A flat ribbon of five cores, each 0.9 mm across, leaves a small servo's case through its end wall. This piece must stop it from being pulled out, chafed or bent sharply there.

Measure from the wall's outer face and the ribbon's middle. The wall is 1 mm thick. The opening is 5.8 mm wide and 2.2 mm high, centred on the ribbon. It is split across by a seam 0.4 mm above the middle, and screws draw the two halves together. There is 2 mm of free length inside the wall, between two screw columns that stand 6.8 mm apart, centred on the ribbon, and up to 4 mm may stand outside.

The lead may be tugged with 10 N and is flexed by hand when the servo is fitted. The ribbon is threaded through before its ends are soldered. The place is dry and dusty. One goes on each servo, 200,000 a year.

The seam closes on this piece with real force, so I let it do the gripping. The neck is 2.5 mm high in a 2.2 mm opening. Closing the case squeezes it by 0.3 mm onto the ribbon, with no glue or clip. That needs a soft material: a thermoplastic elastomer, injection moulded, with a slide in the tool for the slot.

The slot is 4.5 by 0.9 mm, the ribbon's own size, so the piece can be threaded on and grips firmly once squeezed.

A flange on each side of the wall stops the piece from moving either way under a tug. Each is 6.6 by 3.6 mm and 0.8 mm thick, so it overlaps the opening by 0.4 mm at the sides and 0.7 mm above and below. The gap between them is 1.05 mm for the 1 mm wall.

Outside, a nose tapers over 2.2 mm to 5.6 by 2 mm, so the ribbon bends gradually. Whether the grip holds 10 N must be tested.

CAD program (build123d, mm):

```python
"""Cable relief. Its origin lies in the outer face of the end wall."""

from build123d import *

EDGE_R = 0.2
LOWER_WALL = 1
END_PLAY = 0.05
CORE_D = 0.9  # 28 AWG
CORES = ("black", "#e0242c", "white", "#f58a24", "#6e2a22")
RELIEF_NOSE_L, RELIEF_TIP_W, RELIEF_TIP_H, RELIEF_R = 2.2, 5.6, 2, 0.5
RELIEF_ROOT_W, RELIEF_ROOT_H, NECK_W, NECK_H = 6, 2.6, 5.8, 2.5
FLANGE_W = 6.6
FLANGE_H = 3.6
FLANGE_T = 0.8

with BuildPart() as relief:
    # A flange on each side of the wall, and the neck that the two case pieces trap
    for x in (END_PLAY / 2, -LOWER_WALL - FLANGE_T - END_PLAY / 2):
        with BuildSketch(Plane.YZ.offset(x)):
            RectangleRounded(FLANGE_W, FLANGE_H, RELIEF_R)
        extrude(amount=FLANGE_T)
    with BuildSketch(Plane.YZ.offset(-LOWER_WALL - END_PLAY)):
        RectangleRounded(NECK_W, NECK_H, EDGE_R)
    extrude(amount=LOWER_WALL + FLANGE_T)
    # Tapered nose, and the slot that grips the ribbon
    for x, width, height in ((FLANGE_T, RELIEF_ROOT_W, RELIEF_ROOT_H), (FLANGE_T + RELIEF_NOSE_L, RELIEF_TIP_W, RELIEF_TIP_H)):
        with BuildSketch(Plane.YZ.offset(x)):
            RectangleRounded(width, height, RELIEF_R)
    loft()
    with BuildSketch(Plane.YZ):
        SlotOverall(len(CORES) * CORE_D, CORE_D)
    extrude(amount=FLANGE_T + RELIEF_NOSE_L, both=True, mode=Mode.SUBTRACT)

result = relief.part
```
